This body holds everything in a cucumber picker's hand; 30 a year. Datum: the pitch axis; x toward the fruit, z up.

- Fork: plate at x = 38, M3 at y ±14, z ±7.
- Cutter servo 34 × 20 × 23: shaft (92, 13), top at z = 10; case from x = 67 to 101, M2 from below at (71, 6) and (71, 20).
- Finger servo 45 × 25 × 32: shaft (97, −11), pointing down from z = −17; case from x = 64 to 109, M2.5 from below at (69, −20) and (69, −2).
- Free finger: turns on a 5 mm pin at (97, 11). Fingers fill z = −29 to −20.
- Fixed blade: underside z = 17, pivot (122, 0), 3 mm dowels (113.5, 11) and (120, −11), M3 at (113.5, −11) and (120, 11).
- Cup bracket: z = −33.5, M3 at x = 48 and 60.
- Camera and covers: z = 10, M3 at (53, ±12), (113.5, ±20.5), (128, ±14.5).

The fruit, up to 30 mm across, hangs at x = 146; count on 0.5 kg there. Cutting takes 50 N, up to 29 mm from the pivot. Keep it light; it gets wet.

Two servos side by side, one shaft up and one down, with seats on several levels: that is a printed part. PA12 powder needs no supports in the pockets, and it is light and tough. Only the holes for pin and dowels are reamed afterwards.

The servos are 45 mm wide together. The body is 52 mm wide and leaves 1.2 mm between their pockets and at least 1.5 mm outside, with 0.15 mm of play round each case.

The free finger's pin is carried at both ends: in the body above, and below in a cheek that reaches round the finger. Held at one end only, it would lean under the grip.

The cut turns the fixed blade with up to 50 × 0.029 = 1.45 N m. The dowels, 23 mm apart and 14.5 mm deep in the nylon, take about 63 N each from that.

A hollow of 18 mm radius in the nose makes room for the fruit's shoulder. All M3 screws but the fork's upper two go into brass inserts. At z = 7 inserts would have only 1 mm of nylon above their 4 mm holes, which can bulge or split when they are pressed in hot; an M3 insert wants at least 1.5 mm. So these two screws go into stainless square nuts, DIN 562, 5.5 mm wide and 1.8 mm thick. The nuts drop cold into slots from the top, before the camera's bracket goes on, and the slots keep them from turning. Each draws on 1.5 mm of nylon, which is squeezed against the fork. The nuts end 3.3 mm inside the body and the lower inserts 4 mm, so one length of screw serves all four.

CAD program (CadQuery, mm):

```python
"""Hand body."""

import cadquery as cq

SIDES = (-1, 1)
CLEAR = {2: 2.4, 2.5: 2.9, 3: 3.4, 4: 4.5, 5: 5.5, 6: 6.6}  # ISO 273, medium
INSERT_LENGTH = {3: 4, 4: 6, 5: 8}
TIGHT = 0.02
SEAM = 0.3
FORK, HAND_END, HAND_HALF, HAND_Z = 38, 118, 26, (-19, 10)
HAND_GROOVE = ((72, 112), (-3, 1))  # along each side, in x and z
FORK_SCREWS = [(a * 14, b * 7) for a in SIDES for b in SIDES]
NUT_WALL, NUT_SLOT = 1.5, (2, 5.8)  # nylon between fork and nut; slot for a square nut M3, DIN 562, along x and across
CUT_SERVO = (92, 13, 10)
GRIP_SERVO = (97, -11, -17)
SERVOS = {"Hand servo": (34, 20, 23, 9, 2, [(-21, s * 7) for s in SIDES], -15), "Grip servo": (45, 25, 32, 12, 2.5, [(-28, s * 9) for s in SIDES], -12)}
FINGER_Z = -29
FINGER_PIVOT = (5, 18, 8, 2)
PIVOT_ROOM = 0.3  # over the head of the free finger's pin
BLADE_X = 122
BLADE_Z = 17
BLADE = 1.8
TANG_X, TANG_Y, TANG_EDGE, BLADE_DOWEL = (113.5, 120), 11, 4, (3, 16)  # two dowels in the fixed blade's tang take the cut, and two screws hold it down
BLADE_SCREWS, BLADE_DOWELS = ([(x, turn * s * TANG_Y) for x, s in zip(TANG_X, SIDES)] for turn in (1, -1))
BLADE_DOWEL_Z = BLADE_Z + BLADE - SEAM - BLADE_DOWEL[1]
LID_SCREWS = [(113.5, s * 20.5) for s in SIDES]
SHROUD_SCREWS = [(128, s * 14.5) for s in SIDES]
CUP_SEAT = -33.5
CUP_SCREWS = [(48, 0), (60, 0)]
STALK_X = 146
CAMERA_FEET = [(53, s * 12) for s in SIDES]


def block(x0, x1, y0, y1, z0, z1):
    middle = ((x0 + x1) / 2, (y0 + y1) / 2, (z0 + z1) / 2)
    return cq.Workplane("XY").box(abs(x1 - x0), abs(y1 - y0), abs(z1 - z0)).translate(middle)


def holes(d, points, start, depth, plane="XY"):
    """Cylinders to cut, from start along the plane's normal; a negative depth goes against it."""
    return cq.Workplane(plane).workplane(offset=start).pushPoints(points).circle(d / 2).extrude(depth)


def insert_holes(size, points, start, way=1, plane="XY"):
    return holes(size + 1, points, start, way * (INSERT_LENGTH[size] + 1.5), plane)


def pane(x0, x1, y0, y1, radius):
    return [(x0, y0, radius), (x1, y0, radius), (x1, y1, radius), (x0, y1, radius)]


def both_halves(points):
    """An outline that is symmetric about the x axis, from its upper half."""
    return [*points, *[(p[0], -p[1], *p[2:]) for p in reversed(points) if p[1]]]


def prism(points, start, end):
    """A prism through (x, y) corners; (x, y, r) rounds one."""
    solid = cq.Workplane("XY").workplane(offset=start).polyline([p[:2] for p in points]).close().extrude(end - start)
    for x, y, radius in (p for p in points if len(p) > 2):
        corner = cq.selectors.NearestToPointSelector((x, y, (start + end) / 2))
        solid = solid.edges(corner).fillet(radius)
    return solid


IDLE_FINGER = (GRIP_SERVO[0], -GRIP_SERVO[1])
PIVOT_SEAT = CUT_SERVO[2] - SERVOS["Hand servo"][2] - FINGER_PIVOT[3] - PIVOT_ROOM  # the cutter's servo shuts the pin's head in


(low, high), (x, y) = HAND_Z, IDLE_FINGER
body = (
    prism(pane(FORK, HAND_END, -HAND_HALF, HAND_HALF, 2), low, high)
    .union(prism(both_halves([(HAND_END - 1, 19), (134, 19, 2)]), -6, high))
    .cut(holes(36, [(STALK_X, 0)], -6, high + 6))  # room for the fruit's shoulder
    .union(prism(both_halves([(105, TANG_Y + TANG_EDGE), (BLADE_X + 0.5, TANG_Y + TANG_EDGE), (BLADE_X + 5, 7, 2)]), high, BLADE_Z))  # seat of the fixed blade
    .cut(cq.Workplane("XY", origin=(BLADE_X + 3, 0, high)).slot2D(6 + 8, 8).extrude(BLADE_Z - high))  # room for the pivot's nut
    .union(prism(pane(FORK + 4, 65, -7, 7, 2), CUP_SEAT, low))
    .union(prism(pane(x - 22, x - 13, y - 8, HAND_HALF, 2), CUP_SEAT + SEAM, low))  # this cheek carries the other end of the idle finger's pin
    .union(prism([(x - 22, y - 8, 2), (x + 8, y - 8, 6), (x + 8, y + 7, 6), (x - 13, HAND_HALF), (x - 22, HAND_HALF, 2)], CUP_SEAT + SEAM, FINGER_Z - SEAM))
)

for name, at, floor in (("Hand servo", CUT_SERVO, CUT_SERVO[2] - SERVOS["Hand servo"][2]), ("Grip servo", GRIP_SERVO, GRIP_SERVO[2])):  # servo pockets
    (x, y, _), (long, wide, _, nose, size, screws, _) = at, SERVOS[name]
    body = body.cut(block(x + nose - long - 0.15, x + nose + 0.15, y - wide / 2 - 0.15, y + wide / 2 + 0.15, floor, BLADE_Z))
    body = body.cut(holes(CLEAR[size], [(x + dx, y + dy) for dx, dy in screws], low, floor - low))
body = body.cut(holes(17, [GRIP_SERVO[:2]], low, 3))

body = body.cut(block(46, 65, -HAND_HALF, HAND_HALF, -12, 2))  # cable room
body = body.cut(block(60, 70, 4, 22, -9, 0))
for s in SIDES:
    body = body.cut(block(*HAND_GROOVE[0], s * (HAND_HALF - 0.8), s * HAND_HALF, *HAND_GROOVE[1]))

body = body.cut(insert_holes(3, [(y, z) for y, z in FORK_SCREWS if z < 0], FORK, plane="YZ"))
for y, z in FORK_SCREWS:
    if z > 0:  # too near the top for hot inserts: square nuts, dropped in from above
        body = body.cut(holes(CLEAR[3], [(y, z)], FORK, 5.5, "YZ"))
        body = body.cut(block(FORK + NUT_WALL, FORK + NUT_WALL + NUT_SLOT[0], y - NUT_SLOT[1] / 2, y + NUT_SLOT[1] / 2, z - NUT_SLOT[1] / 2, high))

body = (
    body.cut(insert_holes(3, LID_SCREWS + SHROUD_SCREWS + CAMERA_FEET, high, -1))
    .cut(insert_holes(3, BLADE_SCREWS, BLADE_Z, -1))
    .cut(insert_holes(3, CUP_SCREWS, CUP_SEAT))
    .cut(holes(BLADE_DOWEL[0] - 1.5 * TIGHT, BLADE_DOWELS, BLADE_Z, BLADE_DOWEL_Z - BLADE_Z - 1))
    .cut(holes(FINGER_PIVOT[0] + TIGHT, [IDLE_FINGER], PIVOT_SEAT, CUP_SEAT - PIVOT_SEAT))
    .cut(holes(FINGER_PIVOT[2] + 0.5, [IDLE_FINGER], PIVOT_SEAT, 2 * FINGER_PIVOT[3]))
)

result = body
```
